Background: in a fishing reel a roller clutch keeps the crank from turning back. This wheel and its pawl take over if the clutch slips.

- Catch the crank within a sixth of a turn and hold 19.9 N m.
- Shaft: 16 mm across with two flats 12.5 mm apart, ending in a shoulder that the wheel rests on. Seen from above, it winds clockwise.
- Pawl: hardened steel, 2 mm thick, pivoted 28 mm from the shaft's axis, 47 degrees counterclockwise from its own tip as seen from above, and pressed on lightly by a spring. It must be lifted without fuss when winding, and must not be thrown out under load.
- The upper face backs a friction washer of 33.5 mm outside diameter, which must be supported to its edge. The drag squeezes it with up to 1,530 N.
- Moving parts nearby leave a radius of 21 mm free.
- Wet, salty, greased.
- 30,000 a year.

Eight teeth catch within 45 degrees, inside the 60 allowed, and leave each tooth long and strong. The wheel is flat, so it is blanked and pierced in one stroke from 2 mm 420 stainless, as thick as the pawl, then hardened to 46 HRC and passivated.

The teeth run from 17 to 19.5 mm radius. At about 18 mm, 19.9 N m is 1,100 N on one tooth. Its steep face leans over: the tip leads the root by 2 degrees, so load draws the pawl in. Behind the root a long ramp lifts the pawl gently when winding, and the crest has a 3 mm radius where the ramp meets it.

Even on the ramps the edge never comes inside 16.8 mm radius, so the friction washer is backed all the way out. The hole repeats the shaft's flats with 0.15 mm of play, enough to drop on after hardening. Tooth tips and roots have 0.4 mm radii for the punch's sake.

The part in OpenSCAD (millimetres):

```openscad
// Ratchet.

$fn = 96;

RATCHET_KEY = [16, 12.5];
KEY_PLAY = 0.15;
RATCHET_T = 2;
RATCHET_R = 19.5;
RATCHET_ROOT = 17;
RATCHET_TEETH = 8;
HOOK = 2; // the tips lead the roots by HOOK degrees, which draws the pawl in
PAWL_ANGLE = 112;
PAWL_LEAD = 47;
PAWL_TURN = PAWL_ANGLE - PAWL_LEAD;
CRANK_ANGLE = 230;

eps = 0.01;
arc_steps = 12; // segments in each fillet

function polar(r, angle) = r * [cos(angle), sin(angle)];

function unit(v) = v / norm(v);

// The arc of radius r that rounds corner b on the way from a to c.
function fillet(a, b, c, r) =
    let (
        u = unit(a - b),
        v = unit(c - b),
        half = acos(u * v) / 2,
        inward = unit(u + v),
        centre = b + inward * r / sin(half),
        middle = atan2(-inward.y, -inward.x),
        turn = sign(u.y * v.x - u.x * v.y) * (90 - half)
    )
    [for (i = [0 : arc_steps]) centre + polar(r, middle + turn * (2 * i / arc_steps - 1))];

// A round key with two flats along x.
module keyed(size, thickness, play = 0) {
    linear_extrude(thickness)
        intersection() {
            circle(d = size[0] + play);
            square([2 * size[0], size[1] + play], center = true);
        }
}

pitch = 360 / RATCHET_TEETH;
// radius, angle and fillet of each corner of a tooth
tooth = [[RATCHET_R, -8, 3], [RATCHET_R, HOOK, 0.4], [RATCHET_ROOT, 0, 0.4]];

module ratchet() {
    corners = [for (k = [0 : RATCHET_TEETH - 1], t = tooth) polar(t[0], pitch * k + t[1])];
    n = len(corners);

    linear_extrude(RATCHET_T)
        polygon([
            for (i = [0 : n - 1])
                each fillet(
                    corners[(i + n - 1) % n],
                    corners[i],
                    corners[(i + 1) % n],
                    tooth[i % len(tooth)][2]
                )
        ]);
}

difference() {
    ratchet();
    translate([0, 0, -eps])
        rotate(CRANK_ANGLE - PAWL_TURN)
            keyed(RATCHET_KEY, RATCHET_T + 2 * eps, KEY_PLAY);
}
```
